Opening the door of a 600 V cabinet must draw a steel tongue out of a safety switch. This part carries the tongue on the door.

- Datum: the inner face of the door's skin, which is 1.52 mm sheet steel. Nothing may show or pierce the outside.
- Switch: its face is 14.0 mm from the datum with the door shut. The tongue must enter it by at least 20 mm.
- Tongue: bought, bent at right angles from 3 mm steel. It reaches 28 mm from the seat of its foot. The foot is 28 mm high and has two M4 holes 15 mm apart, one above the other, 25 mm to the side of the blade. It ends 9 mm beyond them.
- Load: if the tongue jams, a pull of 150 N at the latch, 695 mm from the hinge, puts 150 x 695 / 575 = 181 N on it.
- The door is powder-coated and used indoors.
- Quantity: 300 a year.

The door's skin is too thin to tap, since 1.52 mm holds only two turns of M4, and it must stay whole outside. A block of mild steel, welded on before the door is coated, gives the screws their thread.

- **Thickness:** 6.35 mm. The tongue then enters the switch by 28 - (14.0 - 6.35) = 20.4 mm. Under 6 mm it would fall short of 20. Over 11 mm the tongue's foot would touch the switch.
- **Threads:** two M4, 15 mm apart, tapped through. They are plugged while the door is coated, or the powder would clog them. Screws 8 mm long reach 5 mm into the pad, and end 1.35 mm before the skin.
- **Strength:** a jammed tongue levers its foot about the far edge and loads the two screws with 181 x 34 / 9 = 680 N together. That is 39 MPa in each.
- **Outline:** 25.4 x 36 mm, a length sawn from standard flat bar. It is 8 mm higher than the tongue's foot.

CAD program (OpenSCAD, mm):

```openscad
// Tongue pad. z = 0 is the seat of the tongue's foot.
// The inner face of the door's skin, the brief's datum, is at z = -6.35.

$fn = 96;

TONGUE_SCREWS = [0, 15, 1, 2];  // dx, dy, nx, ny
TONGUE_PAD = [25.4, 36, 6.35];  // wide, long, t
eps = 0.01;

module grid(dx, dy, nx = 2, ny = 2) {
    for (i = [0 : nx - 1], j = [0 : ny - 1])
        translate([(i - (nx - 1) / 2) * dx, (j - (ny - 1) / 2) * dy, 0])
            children();
}

module bore(d, z0, z1) {
    translate([0, 0, z0 - eps])
        cylinder(d = d, h = z1 - z0 + 2 * eps);
}

module pad() {
    t = TONGUE_PAD[2];
    difference() {
        translate([0, 0, -t / 2])
            cube(TONGUE_PAD, center = true);
        grid(TONGUE_SCREWS[0], TONGUE_SCREWS[1], TONGUE_SCREWS[2], TONGUE_SCREWS[3])
            bore(4, -t, 0);
    }
}

pad();
```
